Ten baths stand on this tray in a bench tissue processor, and a spill of 1.6 L of alcohol or hot wax must stay on it. It lies in an 830 mm square opening, on 20 mm beams at y = ±250 from its centre, and bears 500 N and up to 70 N m of tilting moment from a central hub. Four M5 studs under it at (±175, ±250) pass through the beams and hold it down, and an M4 stud under it at (150, 150) takes its earth wire. The hub's 55 mm body hangs through it, with M5 screws on a 70 mm circle at 60°, 180° and 300°. Ten bath seats stand every 36° from 48° at 300 mm radius, each with four M3 screws on a 138 mm circle, one pointing outwards. Drive plates hang from M5 screws at (±60, ±38). M16 heater necks pass through at the seats at 336° and 12°, M12 sensors 95 mm from those necks towards 45°, and M12 glands at (75, 75) and (385, 385). Twenty a year.

Alcohol, hot wax and daily wiping call for bare stainless, so the tray is 304 sheet. It is 820 mm square, which leaves 5 mm all round in the opening.

Thickness follows from the forty M3 screws of the bath seats. Tapped straight into 3 mm sheet they get six turns of thread, and need no nuts underneath; 1.5 mm would leave three. The price is about 17 kg.

The edges are folded up to 23 mm, so the tray is 20 mm deep inside. On the bare sheet a 1.6 L spill is about 2.4 mm deep, and the rim could hold some 13 L. The rims meet at the corners and are welded tight. Every hole in the floor lies under a spill, so each is sealed at assembly: thread sealant on the M3 screws, bonded sealing washers under the heads of the M5 screws, and O-rings under the hub, heaters, sensors and glands.

All the holes except the M3 threads are laser-cut in the flat sheet: 55.5 mm for the hub's body, 5.5 mm for M5, 12.5 mm for M12 and 16.5 mm for M16. The M3 holes are drilled and tapped in a jig. The studs, M5 x 30 and M4 x 8, are welded on by capacitor discharge, which leaves no hole; the model leaves them out.

The model, in FreeCAD:

```python
"""Tray."""

import FreeCAD as App
import Part
from FreeCAD import Vector
from math import cos, radians, sin

CLEAR = {3: 3.4, 4: 4.5, 5: 5.5, 12: 12.5, 16: 16.5}  # clearance holes
TRAY, TRAY_T, TRAY_H = 820, 3, 23
TRAY_WINGS = TRAY_T - 0.2  # the rims meet, and each corner is welded tight; the bead is left out
REACH, STATIONS, ARM_ANGLE = 300, 10, 84
STEP = 360 / STATIONS
FIRST_STATION = ARM_ANGLE - STEP  # the arm stands over station 2; 1 to 8 hold alcohols and no xylene, 9 and 10 hold wax
LOCATOR_PCD = 138
NECK_D = 16
PROBE_R = 95
PROBE_ANGLE = 45
TRAY_GLANDS = [(75, 75), (385, 385)]
HUB_D = 55
HUB_PCD = 70
SIDE_HOLES = (120, 76)


def polar(r, angle, center=(0, 0)):
    return center[0] + r * cos(radians(angle)), center[1] + r * sin(radians(angle))


STATION_ANGLES = [FIRST_STATION + k * STEP for k in range(STATIONS)]
LOCATOR_SCREWS = [
    polar(LOCATOR_PCD / 2, angle + 90 * k, polar(REACH, angle)) for angle in STATION_ANGLES for k in range(4)
]
HEATERS = [polar(REACH, angle) for angle in STATION_ANGLES[-2:]]
PROBES = [polar(PROBE_R, PROBE_ANGLE, at) for at in HEATERS]
HUB_HOLES = [polar(HUB_PCD / 2, 60 + 120 * k) for k in range(3)]


def rounded_box(size, length, height, z, r):
    """A box standing on z, with its two lower edges along Y rounded."""
    box = Part.makeBox(size, length, height, Vector(-size / 2, -length / 2, z))
    edges = [e for e in box.Edges if e.BoundBox.YLength > 1 and e.BoundBox.ZMax < z + 0.1]
    return box.makeFillet(r, edges)


def channel(size, length, height, t):
    """A sheet with two edges folded up; the inner radius is one thickness."""
    inside = rounded_box(size - 2 * t, length, height - t, t, t)
    return rounded_box(size, length, height, 0, 2 * t).cut(inside)


def pan(size, height, t, wings):
    """A square sheet with four edges folded up; wings lengthen the rims toward the corners."""
    flat = size / 2 - 2 * t
    folded = channel(size, 2 * flat, height, t)
    rim = Part.makeBox(t, 2 * (flat + wings), height - 2 * t, Vector(size / 2 - t, -flat - wings, 2 * t))
    rims = [rim.rotated(Vector(0, 0, 0), Vector(0, 0, 1), 90 * k) for k in range(4)]
    crossed = folded.rotated(Vector(0, 0, 0), Vector(0, 0, 1), 90)
    return folded.multiFuse([crossed] + rims).removeSplitter()


def holes(points, r):
    return [Part.makeCylinder(r, TRAY_T, Vector(x, y, 0)) for x, y in points]


side_points = [(i * SIDE_HOLES[0] / 2, j * SIDE_HOLES[1] / 2) for i in (-1, 1) for j in (-1, 1)]

tray = pan(TRAY, TRAY_H, TRAY_T, TRAY_WINGS).cut(
    holes([(0, 0)], HUB_D / 2 + 0.25)
    + holes(LOCATOR_SCREWS, 3 / 2)  # tapped M3
    + holes(HUB_HOLES, CLEAR[5] / 2)
    + holes(side_points, CLEAR[5] / 2)
    + holes(TRAY_GLANDS + PROBES, CLEAR[12] / 2)
    + holes(HEATERS, CLEAR[NECK_D] / 2)
)

result = tray
Part.show(result)
```
